Design the plug that closes each end of a 316 tube and gives the end plates something to bolt to. Measure from its outer face. The tube is 70 mm outside and at least 66.25 mm inside, and its edge lies 12 mm back; the two are welded. A sliding collar bored 70.9 mm runs over the joint to within 3 mm of the face. Against the face lie a 2 mm frame and a plate, held by six M5 screws on a 57 mm circle that reach 8 to 10 mm into the plug. The plate's 43.95 mm nose enters 6 mm to centre it, and cables and air tubes pass through the middle. Lifting the head by its ends puts 65 N·m on the joint. It lives in water. Twelve a year.

I turn it from 316, like the tube, so the weld joins equal metals and nothing needs plating in water. The body is 70 mm across and 12 mm long. Once the weld is dressed flush, the sliding collar passes over it. An 8 mm spigot of 66.1 mm centres the plug in the tightest tube.

The 44 mm bore takes the plate's nose and leaves the way open for the lines. Six M5 threads, 13 mm deep, give the longest screw 3 mm to spare. On the 57 mm circle they leave 4 mm of metal toward the bore and, down to the spigot, 4 mm toward the outside.

The 65 N·m pull the most loaded screw with 65,000 / (3 x 28.5) = 760 N, or 54 MPa in an M5. Small chamfers lead in the nose and the collar.

CAD program (build123d, mm):

```python
"""Spine end."""

import math
from build123d import *

SIDES = 6
LEAD_IN = 0.5
SPINE_D = 70
PLUG_L, PLUG_SPIGOT, PLUG_SPIGOT_D, PLUG_BORE, PLUG_PCD, PLUG_THREAD = 12, 8, 66.1, 44, 57, 13


def polar(radius, angle):
    return radius * math.cos(math.radians(angle)), radius * math.sin(math.radians(angle))


def circle_of(pcd, count, start=0):
    return [polar(pcd / 2, start + k * 360 / count) for k in range(count)]


def chamfered(corners):
    """A line of corners (r, z) or (r, z, chamfer), with each chamfer cut."""
    line = []
    for k, (r, z, *edge) in enumerate(corners):
        if not edge:
            line.append((r, z))
            continue
        for other in (corners[k - 1], corners[(k + 1) % len(corners)]):
            step = edge[0] / math.dist((r, z), other[:2])
            line.append((r + (other[0] - r) * step, z + (other[1] - z) * step))
    return line


def half_section(corners):
    """The sketch that a turned piece is revolved from."""
    with BuildSketch(Plane.XZ) as section:
        with BuildLine():
            Polyline(*chamfered(corners), close=True)
        make_face()
    return section.sketch


SPINE_BOLTS = circle_of(PLUG_PCD, SIDES)
SPINE_END_PROFILE = [(PLUG_BORE / 2, -PLUG_L - PLUG_SPIGOT, 1), (PLUG_SPIGOT_D / 2, -PLUG_L - PLUG_SPIGOT, LEAD_IN), (PLUG_SPIGOT_D / 2, -PLUG_L), (SPINE_D / 2, -PLUG_L), (SPINE_D / 2, 0, 1), (PLUG_BORE / 2, 0, LEAD_IN)]

with BuildPart() as end:
    revolve(half_section(SPINE_END_PROFILE), Axis.Z)
    with Locations(*SPINE_BOLTS):
        Hole(5 / 2, PLUG_THREAD)

result = end.part
```
